We need one base for a router's vertical slide. Datum: middle of the rear face's motor-end edge; X across, Y along, Z forward; mm.

- Gantry, Z 0: blind M5 threads 6 deep, in 36 (X) × 32 (Y) groups centred on X ±75, Y 211 and 378. Screwed from the front.
- Two rails, 15 wide, 400 long: X ±78, seats Z 27.5. M4 screws from Y 20 to 380, 60 apart, enter 6.3.
- Carriages sweep X ±61 to ±95 above Z 31.8, full length.
- Screw supports, 60 wide: seats Z 22.5. M6 at X ±23, Y 31, 44 and 345, enter 12.5.
- Motor plate, Y 0: M10 at X ±87.5, Z 15; M8 at X 0, Z 9.5.

Loads: 2.2 kN along Y at the supports, 2.8 kN per carriage pair. Rails and screw must run parallel without shims and survive refitting. Limits: 220 wide, 6.5 kg.

A steel plate of this size would weigh about 15 kg. In 7075-T6 it weighs 5.5 kg, and the hard alloy suits threads and shoulders that see refitting.

It is milled to 200 × 400 × 30 mm on a vacuum table, so no clamp bows it. Floor, lands and shoulders are cut in one set-up. Each rail lies against an outer shoulder 2.5 mm high, and the floor's side walls at X ±65 give the supports a parallel reference.

The M6 threads are 16 mm deep and drilled to 19, inside the 22.5 mm floor.

The outer gantry screws lie under the carriages. Those around Y 211 get counterbores 5.5 mm deep, which hide a 5 mm head. At Y 394 a counterbore would leave 1.25 mm of end wall, so the far group has plain holes for heads 1.5 mm high, with 0.3 mm to spare. Four plain 9 mm holes also pass through the floor.

The model, in build123d:

```python
"""Base plate, drawn lying on its rear face, so the brief's forward is up here. Origin: middle of the rear face's edge at the drive (motor) end."""

import math
from build123d import *

BASE_W, BASE_L, BASE_H = 200, 400, 30
FLOOR_Z, FLOOR_W = 22.5, 130                # the supports stand on the floor
SEAT_Z = 27.5                               # the rails lie on the lands, against the outer shoulders
GANTRY_M, GANTRY_X, GANTRY_Y, GANTRY_PITCH = 5, 75, (211, 378), (36, 32)
GANTRY_CBORE_D, GANTRY_CBORE_DEPTH = 9.5, 5.5                 # the outer holes of the nearer pair
ACCESS_D, ACCESS_X, ACCESS_Y = 9, 57, (61.5, 164)             # plain holes
END_M, END_X, END_Z = 10, 87.5, 15
MID_M, MID_Z = 8, 9.5                       # middle hole in the drive end
END_DEPTH = 20                              # their thread
RAIL_TAP_DEPTH, SUPPORT_TAP_DEPTH = 9, 16
RAIL_X = 78
RAIL_W = 15
RAIL_PITCH, RAIL_HOLES = 60, 7
RAIL_M = 4
SHOULDER_X = RAIL_X + RAIL_W / 2
SUP_HOLE_X = 23
SUP_M = 6
FIXED_Y = 25
FIXED_HOLE_Y = (6, 19)
FLOAT_Y = 335
FLOAT_HOLE_Y = (10,)
PITCH = {2: 0.4, 3: 0.5, 4: 0.7, 5: 0.8, 6: 1, 8: 1.25, 10: 1.5}
TAP_DRILL = {3: 2.5, 4: 3.3, 5: 4.2, 6: 5, 8: 6.8, 10: 8.5}
CLEARANCE = {2: 2.2, 4: 4.5, 5: 5.5, 6: 6.6}
LEAD_IN, EDGE = 0.5, 0.3
DOWN = (Align.CENTER, Align.CENTER, Align.MAX)
SIDES = (-1, 1)
RAIL_HOLE_Y = [BASE_L / 2 + (k - (RAIL_HOLES - 1) / 2) * RAIL_PITCH for k in range(RAIL_HOLES)]
RAIL_TAPS = [(s * RAIL_X, y) for s in SIDES for y in RAIL_HOLE_Y]
SUPPORT_TAPS = [(s * SUP_HOLE_X, y0 + y) for y0, ys in ((FIXED_Y, FIXED_HOLE_Y), (FLOAT_Y, FLOAT_HOLE_Y)) for y in ys for s in SIDES]
GANTRY_HOLES = [(s * GANTRY_X + i * GANTRY_PITCH[0] / 2, y + j * GANTRY_PITCH[1] / 2) for s in SIDES for i in SIDES for y in GANTRY_Y for j in SIDES]
GANTRY_INNER = [(x, y) for x, y in GANTRY_HOLES if abs(x) < GANTRY_X]
GANTRY_SUNK = [(x, y) for x, y in GANTRY_HOLES if abs(x) > GANTRY_X and y < sum(GANTRY_Y) / 2]
GANTRY_FLUSH = [point for point in GANTRY_HOLES if point not in GANTRY_INNER + GANTRY_SUNK]
ACCESS_HOLES = [(s * ACCESS_X, y) for s in SIDES for y in ACCESS_Y]
END_TAPS = [(-END_X, END_Z, END_M), (0, MID_Z, MID_M), (END_X, END_Z, END_M)]


def drill_depth(m, depth):
    """A blind thread is drilled three pitches deeper."""
    return depth + 3 * PITCH[m]


def turned(outline):
    """The solid of an outline of (radius, z) about Z."""
    with BuildPart() as part:
        with BuildSketch(Plane.XZ):
            Polygon(*outline, align=None)
        revolve(axis=Axis.Z)
    return part.part


def tapped_hole(m, depth):
    """A blind thread below z = 0, with its run-out and the 140 degree point of its drill."""
    core, bottom = TAP_DRILL[m] / 2, drill_depth(m, depth)
    return turned([(0, 0), (0, -bottom - core * math.tan(math.radians(20))), (core, -bottom), (core, -depth), (m / 2, -depth), (m / 2, 0)])


def mouth(d, size=LEAD_IN):
    """The lead-in chamfer of a hole that opens upward at z = 0."""
    return turned([(0, 0), (0, -size), (d / 2, -size), (d / 2 + size, 0)])


def front(y=0):
    """A face that looks toward the drive end; its x and y are X and Z."""
    return Plane.XZ.offset(-y)


half = [(FLOOR_W / 2, FLOOR_Z), (FLOOR_W / 2, SEAT_Z), (SHOULDER_X, SEAT_Z), (SHOULDER_X, BASE_H), (BASE_W / 2, BASE_H), (BASE_W / 2, 0)]
with BuildPart() as part:
    with BuildSketch(front()):
        Polygon(*[(-x, z) for x, z in half], *reversed(half), align=None)
    extrude(amount=-BASE_L)
    fillet([edge for edge in part.edges().filter_by(Axis.Z) if abs(edge.center().X) > SHOULDER_X + EDGE], LEAD_IN)
    with Locations(*GANTRY_HOLES):
        Hole(CLEARANCE[GANTRY_M] / 2)
    with Locations(*[(x, y, BASE_H) for x, y in GANTRY_SUNK]):
        Cylinder(GANTRY_CBORE_D / 2, GANTRY_CBORE_DEPTH, align=DOWN, mode=Mode.SUBTRACT)
    with Locations(*[(x, y, FLOOR_Z) for x, y in GANTRY_INNER], *[(x, y, BASE_H) for x, y in GANTRY_FLUSH]):
        add(mouth(CLEARANCE[GANTRY_M]), mode=Mode.SUBTRACT)
    with Locations(*[(x, y, FLOOR_Z) for x, y in ACCESS_HOLES]):
        Hole(ACCESS_D / 2)
        add(mouth(ACCESS_D), mode=Mode.SUBTRACT)
    with Locations(*[(x, y, SEAT_Z) for x, y in RAIL_TAPS]):
        add(tapped_hole(RAIL_M, RAIL_TAP_DEPTH), mode=Mode.SUBTRACT)
    with Locations(*[(x, y, FLOOR_Z) for x, y in SUPPORT_TAPS]):
        add(tapped_hole(SUP_M, SUPPORT_TAP_DEPTH), mode=Mode.SUBTRACT)
    for x, z, m in END_TAPS:
        with Locations(front() * Pos(x, z)):
            add(tapped_hole(m, END_DEPTH), mode=Mode.SUBTRACT)

result = part.part
```
